- Joins two platform rails, which meet at a right angle, to a removable corner post.
- Datum: the post's vertical axis, with heights from the floor.
- Post: 80 × 80 mm box section, corner radius 10 mm, from 65 to 223 mm high with its sole and cap, which are welded on at 85 and 218 mm. Its two inner faces have M10 threads on their centre lines, at 97 and 197 mm.
- Rails: 60 × 60 mm, from 112 to 172 mm high, each pointing at the middle of one inner face. They are welded on and can be cut to suit.
- Load: if the floor leaves one foot free, a post carries about 2.4 kN upward.
- Workshop floor, coated steel.
- 160 needed yearly.

The rails need a face to be welded to, and the post a face to be bolted to. One folded angle gives both: rails on its outside, post on its inside.

It is S235, 6 mm thick, laser cut with its four 11 mm holes and folded once. The inside bend radius is 9 mm, less than the post's 10 mm corner, so both faces of the post seat flat.

The plate runs from 82 to 218 mm high, within the post's length. Its ends lie on the weld seams of the post's sole and cap, so these must be ground flush on the two inner faces, and round the corner between them, before the post is coated. Its bolts sit above and below the rails, where a spanner reaches them.

The foot's load acts 46 mm from the rail's end: 2.4 kN × 46 mm = 110 N m. Bolts 100 mm apart take that with about 1.1 kN, little beside an M10's clamping force.

Small enough to tumble, it gets its edges broken before it is welded and coated.

CAD program (CadQuery, mm):

```python
"""Corner plate. Takes two rails on its outside and the post on its inside; y is the height."""

import cadquery as cq

CLEARANCE = {3: 3.4, 4: 4.5, 5: 5.5, 6: 6.6, 8: 9, 10: 11, 12: 13.5, 16: 17.5}
POST = 80
POST_BOTTOM = 65
POST_TOP = 223
CORNER_T, CORNER_BOLTS = 6, (97, 197)  # heights of the bolts
CORNER_R = 9  # inside radius of the bend

bottom = POST_BOTTOM + 17
height = POST_TOP - POST_BOTTOM - 22
inside = -POST / 2
outside = inside - CORNER_T
end = POST / 2 - 2

corner = (
    cq.Workplane("XZ", origin=(0, bottom, 0))
    .polyline([
        (outside, end),
        (outside, outside),
        (end, outside),
        (end, inside),
        (inside, inside),
        (inside, end),
    ])
    .close()
    .extrude(-height)
)

# The bend
middle = bottom + height / 2
corner = corner.edges(cq.selectors.NearestToPointSelector((inside, middle, inside))).fillet(CORNER_R)
corner = corner.edges(cq.selectors.NearestToPointSelector((outside, middle, outside))).fillet(CORNER_R + CORNER_T)

# Bolt holes through both legs
bolts_x = (
    cq.Workplane("YZ")
    .pushPoints([(y, 0) for y in CORNER_BOLTS])
    .circle(CLEARANCE[10] / 2)
    .extrude(-POST)
)
bolts_z = (
    cq.Workplane("XY")
    .pushPoints([(0, y) for y in CORNER_BOLTS])
    .circle(CLEARANCE[10] / 2)
    .extrude(-POST)
)

result = corner.cut(bolts_x).cut(bolts_z)
```
